Two cross-walls carry an underwater vehicle when it is lifted; 24 a year. Each spans 860 mm between side plates and has 246 mm of height. Datum: middle of the bottom edge; y is sideways, z up.

- Lift plate: M8 screws at y = 0, z = 101, 161, 221. It brings 7.1 kN upward.
- Each end: M8 screws enter the edge at z = 68, 165, 193 and 224. Those at 165 and 193 hold the beam that passes half the load on.
- Thruster saddles (fore wall), centred at y = ±293.4, z = 191.1: four M8 screws each, 120 x 56 mm apart, the long side falling 10° toward the middle.
- Leads (aft wall): 26 mm ways at y = ±190, z = 216.
- Anode wires (aft wall): M4 at y = ±418, z = 100.

Screws for lift plate and saddles come from the outer face. On the fore wall nothing may project there, since foam stands 1 mm in front of it; the aft wall's outer face has room, and takes the anode wires. Seawater.

The lift enters at the middle and leaves at the ends, so this is a deep beam on edge. It also needs threads in its edges. I rout it from 15 mm 6061-T6 plate, thick enough for M8 threads along the middle of the edge, 22 mm deep.

Two windows, 120 x 150 mm with 30 mm corners, save about 0.7 kg each. They leave strips 40 mm deep below and 56 mm above. Even if the upper strip took all of one end's 3.5 kN, it would bend at 3,550 x 60 / 7,840 = 27 MPa.

Heads sink into recesses 15 mm wide and 8 mm deep, which leaves 7 mm under them. Both walls have the same holes, so one program makes either; the second is simply turned round. The M4 threads bond the metal to its zinc. The edge threads follow in a jig, since they can't be reached with the plate lying flat.

CAD program (build123d, mm):

```python
"""Bulkhead. A wall of the lift frame: x runs to port, y up, and z out of the thruster bay."""

import math
from build123d import *

X = Vector(1, 0, 0)
Z = Vector(0, 0, 1)
SIDES = (-1, 1)  # starboard, port
PITCH = {3: 0.5, 4: 0.7, 5: 0.8, 6: 1, 8: 1.25, 10: 1.5, 12: 1.75, 20: 1.5}  # ISO metric; M20 is fine
CLEAR = {3: 3.4, 4: 4.5, 5: 5.5, 6: 6.6, 8: 9, 10: 11}
WASHERS = {5: (5.3, 10, 1), 6: (6.4, 12, 1.6), 8: (8.4, 16, 1.6), 10: (10.5, 20, 2)}  # ISO 7089: bore, outside, thickness
WIDTH = 900
PLATE = 20
INSIDE = WIDTH / 2 - PLATE
RECESS, RECESS_D, SEAT_D = 8, 15, 17  # for the heads of M8 screws: in metal, and on a washer in plastic
FLOOR_Z, SHELF_Z, DECK_Z, BOW_Z = 28, 250, 489, 590  # undersides
FLOOR_TOP, SHELF_TOP, DECK_TOP, BOW_TOP = (z + PLATE for z in (FLOOR_Z, SHELF_Z, DECK_Z, BOW_Z))
BULKHEAD_WAY = (190, 725)
WAY_D = 26
BULKHEAD_X, BULKHEAD_T, BULKHEAD_SCREWS = (-174, 75), 15, (577, 733)
BAY = (BULKHEAD_X[0] + BULKHEAD_T / 2, BULKHEAD_X[1] - BULKHEAD_T / 2)
LIFT_SCREWS = (610, 670, 730)
LIFT_BEAM_Z = 688
LIFT_BEAM_SCREW = 14
BOND = (INSIDE - 12, 100)  # where an anode's wire is screwed to a bulkhead
CAP_Z = 755
VECTORED, CANTED, THRUST_Z = 35, 10, 376
STERN_DUCT, BOW_DUCT, UP_DUCT = (-640, 217), (179, 340), (326, 515)
SADDLE_Z = 188
SADDLE_H = 113
FOOT_SCREWS = (60, 28)


def belt(*wheels):
    """The face inside a belt laid anticlockwise round wheels (x, y, r); a negative r is a hollow, 0 a corner."""
    wheels = [a for a, b in zip(wheels, wheels[1:] + wheels[:1]) if math.dist(a, b) > 1e-6]
    runs, edges = [], []
    for (ax, ay, ar), (bx, by, br) in zip(wheels, wheels[1:] + wheels[:1]):
        heading = math.atan2(by - ay, bx - ax) + math.asin(max(-1, min(1, (ar - br) / math.hypot(bx - ax, by - ay))))
        out = Vector(math.sin(heading), -math.cos(heading))
        runs.append((Vector(ax, ay) + out * ar, Vector(bx, by) + out * br, Vector(math.cos(heading), math.sin(heading))))
    for (start, end, heading), (following, _, _) in zip(runs, runs[1:] + runs[:1]):
        if (end - start).length > 1e-4:
            edges.append(Edge.make_line(start, end))
        if (following - end).length > 1e-4:
            edges.append(Edge.make_tangent_arc(end, heading, following))
    return Face(Wire(edges))


def outline(corners):
    """The face inside corners (x, y), or (x, y, r) where they are rounded."""
    if sum(a[0] * b[1] - b[0] * a[1] for a, b in zip(corners, corners[1:] + corners[:1])) < 0:
        corners = corners[::-1]
    wheels = []
    for before, corner, after in zip(corners[-1:] + corners[:-1], corners, corners[1:] + corners[:1]):
        here, r = Vector(*corner[:2]), sum(corner[2:])
        back, on = (Vector(*before[:2]) - here).normalized(), (Vector(*after[:2]) - here).normalized()
        centre = here + (back + on) * (r / abs(on.cross(back).Z)) if r else here
        wheels.append((centre.X, centre.Y, math.copysign(r, on.cross(back).Z)))
    return belt(*wheels)


def oblong(x0, x1, y0, y1, r=0):
    return outline([(x0, y0, r), (x1, y0, r), (x1, y1, r), (x0, y1, r)])


def holes(points, along, *steps):
    """Cuts holes from the points; each step is (diameter, depth)."""
    with Locations(*[Plane(p, z_dir=along) for p in points]):
        for d, depth in steps:
            Cylinder(d / 2, depth, align=(Align.CENTER, Align.CENTER, Align.MIN), mode=Mode.SUBTRACT)


def tapped(points, along, m, depth, pitch=None):
    """Cuts blind tapped holes, drilled three pitches deeper than their thread."""
    pitch = pitch or PITCH[m]
    holes(points, along, (m, depth), (round(m - pitch + 0.01, 1), depth + 3 * pitch))


def polar(r, angle, origin=(0, 0)):
    return origin[0] + r * math.cos(math.radians(angle)), origin[1] + r * math.sin(math.radians(angle))


def corners_of(x, y, z):
    return [(i * x, j * y, z) for i in SIDES for j in SIDES]


def on(points, z):
    return [(p[0], p[1], z) for p in points]


def facing(origin, z, x=None):
    return Location(Plane(origin, x_dir=x, z_dir=z))


def spot(place, *point):
    return (place * Pos(*point)).position


def lying(origin, axis, toward):
    return facing(origin, axis, Vector(toward).cross(Vector(axis)))


THRUSTERS = {}
for side, hand in zip(SIDES, ("starboard", "port")):
    THRUSTERS[f"{hand} stern"] = lying((STERN_DUCT[0], side * STERN_DUCT[1], THRUST_Z), polar(1, side * VECTORED), Z)
    THRUSTERS[f"{hand} bow"] = lying((BOW_DUCT[0], side * BOW_DUCT[1], THRUST_Z), polar(1, -side * VECTORED), Z)
    THRUSTERS[f"{hand} vertical"] = lying((BAY[1] - SADDLE_H, side * UP_DUCT[0], UP_DUCT[1]), (0, *polar(1, 90 + side * CANTED)), X)
BAY_SADDLES = [at * Pos(0, 0, SADDLE_Z) for name, at in THRUSTERS.items() if "vertical" in name]


def four_feet(places, beyond=0):
    """The four screws of each thruster's saddle, so far beyond its foot."""
    return [spot(at, x, SADDLE_H + beyond, z) for at in places for x, z, _ in corners_of(*FOOT_SCREWS, 0)]


def pair(point, half):
    return [(point[0] + side * half, point[1]) for side in SIDES]


def recessed(points, top, through=PLATE, metal=False):
    """Holes for M8 screws whose heads lie in the top or the bottom face."""
    holes(on(points, through * top), -Z if top else Z, (CLEAR[8], through), (RECESS_D, RECESS) if metal else (SEAT_D, RECESS + WASHERS[8][2]))


with BuildPart() as p:
    extrude(oblong(-INSIDE, INSIDE, 0, CAP_Z - DECK_TOP), BULKHEAD_T)
    for side in SIDES:
        extrude(oblong(side * 110 - 60, side * 110 + 60, 40, 190, 30), BULKHEAD_T, mode=Mode.SUBTRACT)
        tapped([(side * INSIDE, z - DECK_TOP, BULKHEAD_T / 2) for z in (*BULKHEAD_SCREWS, LIFT_BEAM_Z - LIFT_BEAM_SCREW, LIFT_BEAM_Z + LIFT_BEAM_SCREW)], X * -side, 8, 22)
    holes(on(pair((0, BULKHEAD_WAY[1] - DECK_TOP), BULKHEAD_WAY[0]), 0), Z, (WAY_D, BULKHEAD_T))
    recessed([(round(q.Y, 1), round(q.Z - DECK_TOP, 1)) for q in four_feet(BAY_SADDLES)] + [(0, z - DECK_TOP) for z in LIFT_SCREWS], True, BULKHEAD_T, metal=True)
    tapped(on(pair((0, BOND[1]), BOND[0]), BULKHEAD_T), -Z, 4, 9)

result = p.part
```
